Background: a measuring machine's heavy stone table stands on screw jacks in a welded steel stand. This member spans the stand from front to back under the jacks. The same piece also ties the stand's legs together lower down.

Requirements:
- Fits between two parallel faces 797 mm apart, on 60 mm square members, with its top flush with theirs.
- Carries three M16 jacks on its centre line, 33.5, 398.5 and 763.5 mm from one end. Each jack screws through a 58 mm square, 16 mm thick nut plate welded on top, and its stem reaches up to 12 mm below the top face.
- Worst load: 4 kN down on the middle jack.
- Indoor use.
- 800 a year, four per machine.

The middle jack decides the section. Taken as simply supported, 4 kN at mid-span of 797 mm gives 797 N m. A 60 x 60 x 3 square tube in S235 matches the members it meets, so the welds run flush. With a jack hole in its top wall it sees about 85 MPa, well under the 235 MPa yield, even without counting the nut plate. It sags about 0.6 mm, which the jacks level out.

The piece is sawn square and drilled. Three 18 mm holes go through the top wall only, so the M16 stems can pass into the hollow while the bottom wall stays whole. The thread is left to the nut plates, because a 3 mm wall would hold barely one and a half turns of M16. Where the piece only ties legs, the holes stay empty; that is simpler than keeping a second drilled version.

CAD program (build123d, mm):

```python
"""Bearer. Its ends are at y = 166.5 and 963.5, as in the machine; x and z are measured from its own centre line, so its top is at z = 30."""

import math
from typing import NamedTuple
from build123d import *

X, Y, Z = Vector(1, 0, 0), Vector(0, 1, 0), Vector(0, 0, 1)
SHEET = 1.5
DEPTH = 1130
MID_Y = DEPTH / 2
KNEE_DEPTH = 105
TUBE = 60
TUBE_WALL = 3
LEG_YS = (KNEE_DEPTH + SHEET + TUBE / 2, DEPTH - KNEE_DEPTH - SHEET - TUBE / 2)
JACK_YS = [MID_Y + k * 365 for k in (-1, 0, 1)]


def frame(at, z=Z, x=None):
    """A place with its own z, and x, along the given ways."""
    return Location(Plane(origin=at, z_dir=z, x_dir=x if x is not None else (X if abs(z.X) < 0.9 else Y)))


def rect(x0, x1, y0, y1, r=0):
    return [(x0, y0, r), (x1, y0, r), (x1, y1, r), (x0, y1, r)]


def outline(points):
    """A sketch through (u, v) or (u, v, corner radius)."""
    with BuildSketch() as sketch:
        with BuildLine():
            Polyline(*[p[:2] for p in points], close=True)
        make_face()
        for u, v, *radius in points:
            if any(radius):
                fillet(sketch.vertices().sort_by_distance((u, v, 0))[0], radius[0])
    face = sketch.sketch.face()
    return face if face.normal_at().Z > 0 else -face


def prism(plane, points, length, taper=0, mode=Mode.ADD):
    face = plane * outline(points)
    extrude(face if length > 0 else -face, abs(length), taper=taper, mode=mode)


def square_tube(plane, size, wall, length, r):
    prism(plane, rect(-size / 2, size / 2, -size / 2, size / 2, r), length)
    inner = size / 2 - wall
    prism(plane, rect(-inner, inner, -inner, inner, max(r - wall, 0)), length, mode=Mode.SUBTRACT)


class Holes(NamedTuple):
    """A pattern of like holes, each entered at its point."""
    d: float
    depth: float
    into: Vector
    points: list
    blind: bool = False
    pitch: float = 0        # tapped
    reamed: bool = False
    seat: tuple = ()        # counterbore or spot face: diameter, depth
    sink: float = 0         # countersink's diameter

    @property
    def drill(self):
        return round(self.d - self.pitch, 2) if self.pitch else round(self.d - 0.2, 1) if self.reamed else self.d

    @property
    def drill_depth(self):
        return self.depth + (3 * self.pitch + self.reamed) * self.blind


def bore(table):
    """Cuts all hole patterns of a piece."""
    for h in table.values():
        r, core = h.d / 2, h.drill / 2
        if h.seat:
            profile = [(0, -7), (h.seat[0] / 2, -7), (h.seat[0] / 2, h.seat[1]), (r, h.seat[1])]
        else:
            profile = [(0, 0), (h.sink / 2, 0), (r, h.sink / 2 - r)] if h.sink else [(0, 0), (r, 0)]
        profile.append((r, h.depth))
        if h.drill_depth > h.depth:
            profile += [(core, h.depth), (core, h.drill_depth)]
        profile.append((0, h.drill_depth + h.blind * core * math.tan(math.radians(20))))
        cutter = Solid.revolve(Plane.XZ * outline(profile), 360, Axis.Z)
        with Locations(*[frame(p, h.into) for p in h.points]):
            add(cutter, mode=Mode.SUBTRACT)


def tube_piece(plane, size, wall, length, holes):
    with BuildPart() as piece:
        square_tube(plane, size, wall, length, wall + 1)
        bore(holes)
    return piece.part


BEARER = (Plane.ZX.offset(LEG_YS[0] + TUBE / 2), TUBE, TUBE_WALL, LEG_YS[1] - LEG_YS[0] - TUBE, dict(jacks=Holes(18, TUBE_WALL, -Z, [(0, y, TUBE / 2) for y in JACK_YS])))

result = tube_piece(*BEARER)
```
